The round steel pedestal of a small robot arm needs a housing at its side for the supply socket. Measure from the pedestal's axis and from the bench.

- Pedestal: 110 mm outside diameter, with a 32 mm round window whose centre is 40 mm above the bench. The housing must close against it.
- Base plate: its top is 10 mm above the bench, and the housing may rest on it.
- Socket: its panel closes the housing 80 mm from the axis, centred on the window. Socket and solder cups reach 13.5 mm inwards; its flange, on the panel's inner side, is 24 mm across.
- A cable clip sits on top, 70 mm above the bench. Its M4 screw is 77 mm from the axis, 15° to the side of the socket.
- Load: pulls on plug and cable only.
- Needed: 40 a year, for dry rooms.

Between the plate's top at 10 mm and the clip's seat at 70 mm there is room for exactly 60 mm, so I saw this part from 60 mm square mild steel tube with a 3 mm wall. Folding a box from sheet would add a seam, and the tube welds straight to the pedestal.

One end is coped to the pedestal's 110 mm diameter. A full cope would leave thin, sharp tips at the two side walls, so the piece starts square at 48 mm from the axis. That leaves a gap there of up to 1.9 mm, which the weld fills. The other end is square at 80 mm, which makes the piece 32 mm long.

From the panel to the pedestal is 25 mm at the middle, enough for the socket's 13.5 mm and its wires. The clip's M4 thread is cut straight through the 3 mm top wall: about four turns, enough for a cable clip. The part is powder coated after welding.

The model, in build123d:

```python
"""Box. x = 0 is the pedestal's axis, and z = 0 the window's centre, 40 mm above the bench."""

import math
from types import SimpleNamespace as Sizes
from build123d import *

METRIC = {  # ISO 261 pitch, tap drill, clearance hole; ISO 4762 head and key
    2.5: Sizes(pitch=0.45, core=2.05, clear=2.9, head=4.5, key=2),
    3: Sizes(pitch=0.5, core=2.5, clear=3.4, head=5.5, key=2.5),
    4: Sizes(pitch=0.7, core=3.3, clear=4.5, head=7, key=3),
    5: Sizes(pitch=0.8, core=4.2),
    12: Sizes(pitch=1.5, core=10.5),
    16: Sizes(pitch=1.5, core=14.5),
}
PEDESTAL = Sizes(d=110, wall=3, high=94.5)
BOX = Sizes(wide=60, high=60, wall=3, corner=6, axis=40, reach=80, window=32, end=2, socket_hole=20.5)
P_CLIP = Sizes(bore=12.4, wide=10, thick=1.2, bend=1, hole=4.4, screw=14, end=19, r=63, angle=15)  # the cable clip on top; its screw is r + screw from the pedestal's axis
DOWN = (Align.CENTER, Align.CENTER, Align.MAX)


def polar(r, angle):
    return r * math.cos(math.radians(angle)), r * math.sin(math.radians(angle))


def on_top(z, points):
    return [Pos(x, y, z) for x, y in points]


def tapped(places, m, thread, depth=None, lead=0):
    """Without a depth for the drill, the hole is tapped through."""
    return Sizes(places=places, d=METRIC[m].core, depth=depth or thread, through=not depth, lead=lead, m=m, thread=thread, ream=0)


def cut_holes(*patterns):
    """Holes in the part that is being built; threads are plain, at their major diameter."""
    for p in patterns:
        with Locations(*[place * Pos(0, 0, p.lead) for place in p.places]):
            Cylinder(p.d / 2, p.depth + p.lead, align=DOWN, mode=Mode.SUBTRACT)
            if p.m or p.ream:
                Cylinder((p.m or p.ream) / 2, p.thread + p.lead, align=DOWN, mode=Mode.SUBTRACT)


BOX_START = math.floor(math.sqrt(PEDESTAL.d**2 - BOX.wide**2) / 2) + 2  # the cope's tips are cut off square
P_CLIP_HOLE = tapped(on_top(BOX.high / 2, [polar(P_CLIP.r + P_CLIP.screw, P_CLIP.angle)]), 4, BOX.wall)

with BuildPart() as box:
    with BuildSketch(Plane.YZ.offset(BOX_START)):
        RectangleRounded(BOX.wide, BOX.high, BOX.corner)
        RectangleRounded(BOX.wide - 2 * BOX.wall, BOX.high - 2 * BOX.wall, BOX.corner - BOX.wall, mode=Mode.SUBTRACT)
    extrude(amount=BOX.reach - BOX_START)
    Cylinder(PEDESTAL.d / 2, BOX.high, mode=Mode.SUBTRACT)  # coped to the pedestal
    cut_holes(P_CLIP_HOLE)

result = box.part
```
